The forearm of a 30 kg robot joins a turning flange to the wrist, 693 mm ahead of it, and lets four 5 mm cables through its middle. At the rear face, the datum, the flange is 226 mm across, with a 150 mm spigot 5 mm high, eight M8 threads and a 6 mm pin on a 198 mm circle. The wrist brings an 84 mm spigot 6 mm long, eight M6 screws on a 134 mm circle and a 6 mm pin hole 52 mm from the axis. The wrist end is loaded by 295 N and 197 N m of bending from the payload, plus a wrist of about 18 kg; twisting peaks at 576 N m. Stiffness matters for accuracy. The hall has oil mist, and 300 are needed a year.

Stress is small: even near the root, bending gives only about 4 MPa. Stiffness decides, and a round tube resists bending and twisting alike. It tapers from 170 mm at the root to 134 mm, with a 6.5 mm wall, and the payload bends its end by about 0.14 mm. Iron of equal stiffness would be 6.5 × 70 / 170 = 2.7 mm thick, too thin to sand-cast reliably, so I choose A356.

One core forms the inside. It is held at both ends, through a 144 mm mouth at the rear and a 78 mm one at the front. The collar is 33 mm thick and takes countersunk M8 screws from the front, outside the tube. Toward the wrist the tube swells to 152 mm round a 22 mm end wall, deep enough for blind M6 threads. Only the two ends are milled, apart from the holes. Four pairs of M6 bosses and a block on the collar are cast on.

CAD program (CadQuery, mm):

```python
"""Forearm. x runs along its axis toward the wrist; the rear face, the brief's datum, lies at x = 272."""

import math
import cadquery as cq

LEAD = 1
PITCH = {6: 1, 8: 1.25}
CORE = {6: 5, 8: 6.8}
CLEARANCE = {6: 6.6, 8: 9}
SUNK_HEAD = 2.24  # ISO 10642: across, in thread diameters
DRILL_POINT = 140


def polar(radius, angle):
    return radius * math.cos(math.radians(angle)), radius * math.sin(math.radians(angle))


FLANGE_D, FLANGE_FRONT, FLANGE_SPIGOT, FLANGE_SPIGOT_H = 226, 272, 150, 5
FLANGE_CIRCLE, FLANGE_SCREW, FLANGE_SEAT, FLANGE_SUNK = 198, 8, 306, 2.5
TUBE = [(365, 80), (500, 74), (722, 68), (862, 67)]
TUBE_WALL, COLLAR_TO, TUBE_ROOT, BULGE_R, BULGE_FROM, TUBE_END = 6.5, 305, 85, 76, 900, 965
BLOCK_ALONG, BLOCK_HALF, BLOCK_TOP = (276, 320), 20, 136
BOSS_SPOTS, BOSS_PITCH, BOSS_D = [(496, 82), (717, 84), (867, -83), (867, 76)], 28, 17
WRIST_SPIGOT, WRIST_SPIGOT_H, WRIST_CIRCLE, WRIST_ANGLES = 84, 6, 134, (17, 51)
WRIST_SCREW, WRIST_FLANGE, WRIST_DOWEL_R = 6, 22, 52
COLLAR_SPOTS = [polar(FLANGE_CIRCLE / 2, side + 40 * k) for side in (30, 210) for k in range(4)]
COLLAR_DOWEL = [polar(FLANGE_CIRCLE / 2, 180)]
NECK_SPOTS = [polar(WRIST_CIRCLE / 2, middle + side * angle) for middle in (90, 270) for side in (-1, 1) for angle in WRIST_ANGLES]
NECK_DOWEL = [polar(WRIST_DOWEL_R, 180)]


def turned(corners):
    """Revolves a half section through (x, radius) or (x, radius, corner radius) about the x axis."""
    section = cq.Sketch().face(cq.Wire.makePolygon([cq.Vector(c[0], c[1], 0) for c in corners], close=True))
    for x, r, *radius in corners:
        if radius:
            section = section.reset().vertices(cq.selectors.NearestToPointSelector((x, r, 0))).fillet(radius[0])
    return cq.Workplane("XY").placeSketch(section.reset()).revolve(360, (0, 0, 0), (1, 0, 0))


def spigot_bore(d, mouth, floor):
    """A bore along x with a lead-in at its mouth."""
    lead = mouth + math.copysign(LEAD, floor - mouth)
    return turned([(mouth, 0), (mouth, d / 2 + LEAD), (lead, d / 2), (floor, d / 2), (floor, 0)])


def add_lug(body, sketch, x, start, end, edge, draft, root):
    """Adds a cast boss along y: drafted toward its end, where its edge is rounded, and filleted at its root."""
    plane = cq.Plane((x, start, 0), (1, 0, 0), (0, math.copysign(1, end), 0))
    boss = (
        cq.Workplane(plane)
        .placeSketch(sketch)
        .extrude(abs(end - start), taper=draft)
        .faces(">Y" if end > 0 else "<Y")
        .edges()
        .fillet(edge)
    )
    skins = [cq.Compound.makeCompound(part.val().Shells()) for part in (body, boss)]

    def at_root(e):
        middle = cq.Vertex.makeVertex(*e.positionAt(0.5).toTuple())
        return all(skin.distance(middle) < 0.01 for skin in skins)

    return body.union(boss).edges().filter(at_root).fillet(root)


def tube_line(wall):
    """Place and radius of the forearm's taper, outside or inside its wall."""
    return [(x, r - wall, 2000) for x, r in TUBE[:-1]] + [(TUBE[-1][0], TUBE[-1][1] - wall, 40)]


def drilled(d, depth):
    """A blind hole down from the origin, with the drill's point below its depth."""
    point = d / 2 / math.tan(math.radians(DRILL_POINT / 2))
    return (
        cq.Workplane("XZ")
        .polyline([(0, 0), (d / 2, 0), (d / 2, -depth), (0, -depth - point)])
        .close()
        .revolve(360, (0, 0, 0), (0, 1, 0))
    )


def tapped(screw, depth):
    thread = cq.Workplane("XY").circle(screw / 2).extrude(-depth)
    return drilled(CORE[screw], depth + 2 * PITCH[screw]).union(thread)


def reamed(d, depth):
    return drilled(d, depth + 0.6)


def drill(part, plane, spots, hole):
    """Cuts like holes into the part, z of the plane pointing out of the metal."""
    return (
        part.copyWorkplane(cq.Workplane(plane))
        .pushPoints(spots)
        .cutEach(lambda loc: hole.val().moved(loc), True)
    )


def forearm_body():
    back, r = FLANGE_FRONT, FLANGE_D / 2
    body = turned([
        (back, 0), (back, r), (COLLAR_TO - 2, r, 5), (COLLAR_TO, TUBE_ROOT, 8), *tube_line(0),
        (BULGE_FROM, BULGE_R, 40), (TUBE_END, BULGE_R), (TUBE_END, 0),
    ])
    block = cq.Sketch().rect(BLOCK_ALONG[1] - BLOCK_ALONG[0], 2 * BLOCK_HALF).vertices().fillet(6).reset()
    body = add_lug(body, block, sum(BLOCK_ALONG) / 2, TUBE_ROOT - 10, BLOCK_TOP, edge=3, draft=2, root=4)
    pair = cq.Sketch().push([(0, -BOSS_PITCH / 2), (0, BOSS_PITCH / 2)]).circle((BOSS_D + 3) / 2).reset()
    for x, top in BOSS_SPOTS:
        body = add_lug(body, pair, x, math.copysign(60, top), top, edge=1.5, draft=3, root=3)
    return body


def forearm_room():
    back, mouth, end = FLANGE_FRONT, FLANGE_SPIGOT / 2 - 3, WRIST_SPIGOT / 2 - 3
    floor = TUBE_END - WRIST_FLANGE
    return turned([
        (back, 0), (back, mouth), (back + 14, mouth, 6), (COLLAR_TO + 6, TUBE_ROOT - TUBE_WALL - 1, 10), *tube_line(TUBE_WALL),
        (BULGE_FROM + 4, BULGE_R - 9, 20), (floor, BULGE_R - 9, 6), (floor, end), (TUBE_END, end), (TUBE_END, 0),
    ])


forearm = (
    forearm_body()
    .cut(forearm_room())
    .cut(spigot_bore(FLANGE_SPIGOT, FLANGE_FRONT, FLANGE_FRONT + FLANGE_SPIGOT_H + 1))
    .cut(spigot_bore(WRIST_SPIGOT, TUBE_END, TUBE_END - WRIST_SPIGOT_H - 2))
)

# collar
forearm = (
    forearm.copyWorkplane(cq.Workplane("YZ", origin=(FLANGE_SEAT, 0, 0)))
    .pushPoints(COLLAR_SPOTS)
    .cskHole(CLEARANCE[FLANGE_SCREW], SUNK_HEAD * FLANGE_SCREW + 2 * FLANGE_SUNK, 90, FLANGE_SEAT - FLANGE_FRONT)
)
forearm = drill(forearm, cq.Plane((FLANGE_FRONT, 0, 0), (0, 1, 0), (-1, 0, 0)), COLLAR_DOWEL, reamed(6, 10))

# wrist
wrist_face = cq.Plane((TUBE_END, 0, 0), (0, 1, 0), (1, 0, 0))
forearm = drill(forearm, wrist_face, NECK_SPOTS, tapped(WRIST_SCREW, 15))
forearm = drill(forearm, wrist_face, NECK_DOWEL, reamed(6, 8))

# bosses
for x, top in BOSS_SPOTS:
    boss_face = cq.Plane((x, top, 0), (0, 0, 1), (0, math.copysign(1, top), 0))
    forearm = drill(forearm, boss_face, [(-BOSS_PITCH / 2, 0), (BOSS_PITCH / 2, 0)], tapped(6, 10))

result = forearm
```
